A robot's welding torch is held in a two-part clamp. This part is the fixed half; a loose cap closes over it. After a torch change the wire tip must return to the same place.

Datum: the torch's axis, at the clamp's middle; y points toward the cap, x sideways.

- Torch body: 32 mm in diameter over 62 mm, from a shoulder 22 mm behind the datum. It has a 6 mm locating hole, 7 mm deep, facing −y.
- Cap: four M5 screws, 24 mm each side of the axis and 12 mm before and behind the datum, reaching 9 mm in.
- Support: a flat arm whose side face is at x = 8 and whose end is at y = −29. Four M4 screws come through it at y = −38 and −54, 11 mm before and behind, with 4 mm dowels at y = −36 and −56.
- If the torch jams: 34 N·m in the arm's plane, 18 N·m across it.
- 400 a year.

The saddle is a 62 × 22 mm block, 43.5 mm long, with a half-round 32 mm seat and a leg that reaches down beside the arm. It is milled from one piece of 6061-T6, which keeps the load on the wrist low and avoids a joint between seat and leg.

The block's underside is at y = −22, so it passes the arm's end with 7 mm to spare. Under the seat 6 mm of metal remains. A reamed 6 mm hole there takes a pin that enters the torch and sets both its roll and its reach. The saddle's rear end stops 0.5 mm short of the torch's shoulder: if the two met, a saddle that is a few hundredths too long there would keep the pin out of its hole. The cap meets the shoulder too, so its designer is asked to take 0.5 mm off its rear end; then the pin alone sets the reach.

The leg is 10 mm thick, from x = 8 to 18, and ends at y = −62. Its M4 threads go right through. The two dowels, 20 mm apart, take a jam in the arm's plane: 34 / 0.02 = 1.7 kN each, or 135 MPa in shear. Across the arm, 18 N·m bends the leg at its screw holes at 18,000 / (35.5 × 10² / 6) = 30 MPa.

The M5 threads for the cap are 12 mm deep.

The part in build123d (millimetres):

```python
"""Clamp saddle. z runs along the torch toward the wire tip, from the torch's shoulder; the brief's datum is at z = 22."""

import math
from collections import namedtuple
from build123d import *

LEAD = 0.5  # chamfer of cuts of the kind "seat"; this part has none, and the torch's seat is a plain bore
PITCH = {3: 0.5, 4: 0.7, 5: 0.8, 6: 1, 8: 1.25, 10: 1.5, 12: 1.75, 16: 2}
WAYS = {"+X": (1, 0, 0), "-X": (-1, 0, 0), "+Y": (0, 1, 0), "-Y": (0, -1, 0), "+Z": (0, 0, 1), "-Z": (0, 0, -1)}


def seat(x, y, z, way, turn=0):
    """A place on a face; its z points out of the metal."""
    across = (0, 1, 0) if way[1] == "X" else (1, 0, 0)
    return Plane((x, y, z), across, WAYS[way]).location * Rot(0, 0, turn)


def up(z):
    return Pos(0, 0, z)


def corners(x, y):
    return [(x, y), (-x, y), (-x, -y), (x, -y)]


def outline(points):
    """A closed wire through corners (x, y) or (x, y, radius)."""
    at, ends, edges = [Vector(p[0], p[1]) for p in points], [], []
    for k, p in enumerate(points):
        a, b = (at[k - 1] - at[k]).normalized(), (at[(k + 1) % len(at)] - at[k]).normalized()
        r, half = p[2] if len(p) > 2 else 0, math.acos(max(-1, a.dot(b))) / 2
        ends.append([at[k] + way * (r / math.tan(half)) for way in (a, b)])
        edges.append([Edge.make_three_point_arc(ends[k][0], at[k] + (a + b).normalized() * (r / math.sin(half) - r), ends[k][1])] if r else [])
    return Wire([e for k, arc in enumerate(edges) for e in (*arc, Edge.make_line(ends[k][1], ends[(k + 1) % len(at)][0]))])


def pad(points, height, face=Pos(), mode=Mode.ADD):
    add(face * Solid.extrude(Face(outline(points)), (0, 0, height)), mode=mode)


Cut = namedtuple("Cut", "kind at size depth was pitch", defaults=[0, 0])


def reamed(places, d, depth):
    return [Cut("ream", p, d, depth) for p in places]


def tapped(places, d, depth, pitch=0):
    return [Cut("tap", p, d, depth, pitch=pitch or PITCH[d]) for p in places]


def bored(place, d, depth, was=0):
    """A round pocket; was is the diameter that is open already."""
    return [Cut("bore", place, d, depth, was)]


def cutter(cut):
    kind, at, size, depth, was, pitch = cut
    if kind in ("pocket", "skim"):
        return at * Solid.extrude(Face(outline(size)), (0, 0, -depth))
    r = size / 2
    profile = [(max(was / 2 - 4, 0), 0), (max(was / 2 - 4, 0), -depth), (r, -depth), (r, 0)]
    if kind == "pointed":
        profile[1] = (0, -depth - 0.3 * size)
    if kind == "seat":
        profile[3:] = [(r, -LEAD), (r + LEAD, 0)]
    if kind == "lead":
        profile[3] = (r + depth, 0)
    if kind == "spigot":
        profile[:2] = [(was / 2 - LEAD, 0), (was / 2, -LEAD), (was / 2, -depth)]
    if kind == "tap":
        core, floor = r - pitch / 2, -depth - 2 * pitch
        profile[1:2] = [(0, floor), (core, floor), (core, -depth)]
    return at * Solid.revolve(Plane.XZ * Face(outline(profile)), 360, Axis.Z)


def machine(cuts):
    if cuts:
        add([cutter(cut) for cut in cuts], mode=Mode.SUBTRACT)


TORCH_D = 32
SADDLE_BOLTS = [(x, z) for x in (-11, 11) for z in (-54, -38)]
CAP_SCREWS = corners(12, 24)
SADDLE_PINS = [(0, -56), (0, -36)]
CLAMP_L = 44  # from the torch's shoulder to the clamp's front end
SHOULDER_GAP = 0.5  # keeps the rear end off the shoulder, so that the pin can enter the torch
TORCH_SEAT = bored(up(CLAMP_L), TORCH_D, CLAMP_L)
SADDLE_SHAPE = [(-31, 0), (-31, -22, 6), (8, -22, 5.5), (8, -62, 1), (18, -62, 1), (18, -22, 5.5), (31, -22, 6), (31, 0)]
TORCH_PIN = seat(0, -TORCH_D / 2, CLAMP_L / 2, "+Y")  # sets the torch's roll and reach
SADDLE_DOWELS = [seat(18, z, x + CLAMP_L / 2, "+X") for x, z in SADDLE_PINS]
SADDLE_CUTS = [*tapped([seat(y, 0, x + CLAMP_L / 2, "+Y") for x, y in CAP_SCREWS], 5, 12), *reamed([TORCH_PIN * up(0.5)], 6, 7.5),
               *tapped([seat(18, z, x + CLAMP_L / 2, "+X") for x, z in SADDLE_BOLTS], 4, 12), *reamed(SADDLE_DOWELS, 4, 10.5)]
points = SADDLE_SHAPE
thickness = CLAMP_L - SHOULDER_GAP
cuts = TORCH_SEAT + SADDLE_CUTS

with BuildPart() as piece:
    pad(points, thickness, up(SHOULDER_GAP))
    machine(cuts)

result = piece.part
```
